- Passes the push of a ball screw's nut into the foot of a lifting tube. One per column, 40 a year.
- Datum: the column's axis and the tube's lower end.
- Tube, inside: eight-sided, with four flats 79 mm and four corner faces 95 mm from the axis.
- Ball nut: body 36 mm in diameter, pointing up; flange below, with six M6 holes on a 47 mm circle at 0, 45, 135, 180, 225 and 315 degrees.
- Four gas spring rods, 10 mm, pass on a 78 mm radius towards the corner faces. The 14 mm collars at their feet must pass during assembly.
- Four fixed bars, 6 mm, pass at (55.5, 33), (73.5, 33) and the points opposite. Their nuts, 10 mm across flats, must pass during assembly.
- Two rubber buffers, 25 mm in diameter, meet the underside 60 mm from the axis, at 90 and 270 degrees.
- Two rope sheaves turn above the plate; their rims come down to 15 mm above the tube's lower end.
- Force: up to 6.5 kN, up or down.

The plate must stay square in the tube, so it is a plug of the tube's own inner shape, 0.1 mm smaller all round, with a chamfered upper edge to lead it in. Tubes vary from lot to lot, so this outline is milled to suit.

It is 14 mm thick, which clears the sheaves by 1 mm and is enough for M6 threads in its edge. Two on each of the four flats, 19 mm either side of the middle, hold it in the tube. At 6.5 kN each of the eight screws carries about 0.8 kN in shear.

The nut's body goes through a 36 mm bore, and its flange pulls up against the underside on six M6 threads. Upward lifting, the heavier duty, thus presses the flange on the plate and not on the screws.

The spring rods have 16 mm holes, which pass their collars. The fixed bars stand in pairs near an edge, so each pair gets one open slot, 13 mm wide, which also passes the nuts. The places above the buffers stay solid.

Aluminium 7075-T6 suits the many loaded threads, and all of it is plain milling and drilling.

The part in CadQuery (millimetres):

```python
"""Nut plate. Plugs the middle stage and takes the ball nut."""

import math
import cadquery as cq

PITCH = {3: 0.5, 4: 0.7, 5: 0.8, 6: 1, 8: 1.25, 10: 1.5, 12: 1.5, 16: 1.5, 20: 1.5}  # from M12 on, fine threads
LEAD_IN = 0.5
MIDDLE_IN = (79, 95)
NUT_PLATE_T, NUT_PLATE_SCREW_Y = 14, 19
SHEAVE_D = 66
ROPE_X = 64.5
ANCHOR_SPREAD = 18
GAS_R = 78
GAS_ROD = 10
NUT_D = 36
NUT_PCD = 47
NUT_HOLES = (0, 45, 135, 180, 225, 315)
QUARTERS = (0, 90, 180, 270)


def polar(r, angle):
    return r * math.cos(math.radians(angle)), r * math.sin(math.radians(angle))


def octagon(size, grow=0):
    flat, corner = size[0] + grow, size[1] + grow
    half = corner * math.sqrt(2) - flat
    reach, spread = math.hypot(flat, half), math.degrees(math.atan2(half, flat))
    return [polar(reach, a + s * spread) for a in QUARTERS for s in (-1, 1)]


def tapped(m, depth, x):
    """A blind thread, inward along X from x; the tap drill runs on by two pitches and ends in its point."""
    r, end = round(m - PITCH[m], 1) / 2, depth + 2 * PITCH[m]
    return (
        cq.Workplane("XY")
        .polyline([
            (x, 0),
            (x, m / 2),
            (x - depth, m / 2),
            (x - depth, r),
            (x - end, r),
            (x - end - r * math.tan(math.radians(20)), 0),
        ])
        .close()
        .revolve(360, (0, 0, 0), (1, 0, 0))
    )


YOKE_Y = SHEAVE_D / 2
SLOT_X = ROPE_X + ANCHOR_SPREAD / 2

part = (
    cq.Workplane("XY")
    .polyline(octagon(MIDDLE_IN, -0.1))
    .close()
    .extrude(NUT_PLATE_T)
    .edges("|Z")
    .fillet(6)
    .faces(">Z")
    .edges()
    .chamfer(LEAD_IN)
)

# the ball nut's seat, with its lead-in from below
part = (
    part.faces(">Z")
    .workplane(origin=(0, 0, 0))
    .hole(NUT_D)
    .faces("<Z")
    .edges(cq.selectors.RadiusNthSelector(-1))
    .chamfer(LEAD_IN)
)

part = (
    part.faces(">Z")
    .workplane(origin=(0, 0, 0))
    .pushPoints([polar(NUT_PCD / 2, a) for a in NUT_HOLES])
    .hole(6)
    .faces(">Z")
    .workplane(origin=(0, 0, 0))
    .polarArray(GAS_R, 45, 360, 4)
    .hole(GAS_ROD + 6)
)

# the anchor bars and their nuts pass here
part = part.cut(
    cq.Workplane("XY")
    .pushPoints([(SLOT_X, YOKE_Y), (-SLOT_X, -YOKE_Y)])
    .slot2D(2 * ANCHOR_SPREAD + 13, 13)
    .extrude(NUT_PLATE_T)
)

screw = tapped(6, 13, MIDDLE_IN[0] - 0.1)
for a in QUARTERS:
    for y in (-NUT_PLATE_SCREW_Y, NUT_PLATE_SCREW_Y):
        part = part.cut(screw.translate((0, y, NUT_PLATE_T / 2 + 1)).rotate((0, 0, 0), (0, 0, 1), a))

result = part
```
